Close beside the toothed sector that tilts a welding positioner's head, the head's 51.95 mm steel trunnion turns in the 60 mm bore of an iron bracket and needs a bearing there. Measured from the bracket's face on the sector's side, an oil hole enters the bore from above at 6 mm, and other parts fill the bore from 13 mm on; the sector itself passes 3 mm in front of that face, and end thrust is taken elsewhere. The worm drive pushes the trunnion sideways with 5 kN, the head's weight adds up to 2 kN, and the trunnion is turned by hand, 90° at most, once per job; 300 bearings are needed a year.

Here a high load meets very little movement, in a space only 13 mm long. A plain bush in CuSn12, turned and pressed in, fits that; it is 12 mm long and has no flange, as no end thrust reaches it.

If both loads add up, 7 kN / (52 × 7.5 mm) = 18 MPa, counted without the oil groove and the chamfer. Tin bronze bears that at hand speed.

The outside is 60.06 mm, a press fit in the bracket. Pressing closes the bore by about as much as the outside is oversize, so it is turned to 52.08 mm and ends near 52.02 mm, with some 0.07 mm of play on the trunnion. A 3 mm hole takes oil from the bracket to a ring groove, 4 mm wide, at mid-length. Chamfers of 0.5 mm lead the bush into the bracket and the trunnion into the bush.

The model, in OpenSCAD:

```openscad
// Bracket bush. Bears the trunnion in the worm bracket; its bore closes to size as it is pressed in

$fn = 192;

PIVOT_SPIGOT_D = 60;
PIVOT_PRESS = 0.06;
// oil hole and ring groove
OIL_WAY_D = 3;
OIL_GROOVE_W = 4;
OIL_GROOVE = 0.6;
TRUNNION_D = 52;
EYE_BUSH_L = 12;
EYE_EASE = 0.08;
CHAMFER = 0.5;

seat = PIVOT_SPIGOT_D + PIVOT_PRESS;
bore = TRUNNION_D + EYE_EASE;

// A ring groove in a bush, fed from +y.
module oil_way(bore, z) {
    translate([0, 0, z]) {
        cylinder(d = bore + 2 * OIL_GROOVE, h = OIL_GROOVE_W, center = true);
        rotate([-90, 0, 0])
            cylinder(d = OIL_WAY_D, h = bore);
    }
}

// Turned blank, chamfered at the top of the seat and the foot of the bore.
module blank() {
    rotate_extrude()
        polygon([
            [bore / 2 + CHAMFER, 0],
            [seat / 2, 0],
            [seat / 2, EYE_BUSH_L - CHAMFER],
            [seat / 2 - CHAMFER, EYE_BUSH_L],
            [bore / 2, EYE_BUSH_L],
            [bore / 2, CHAMFER]
        ]);
}

difference() {
    blank();
    oil_way(TRUNNION_D, EYE_BUSH_L / 2);
}
```
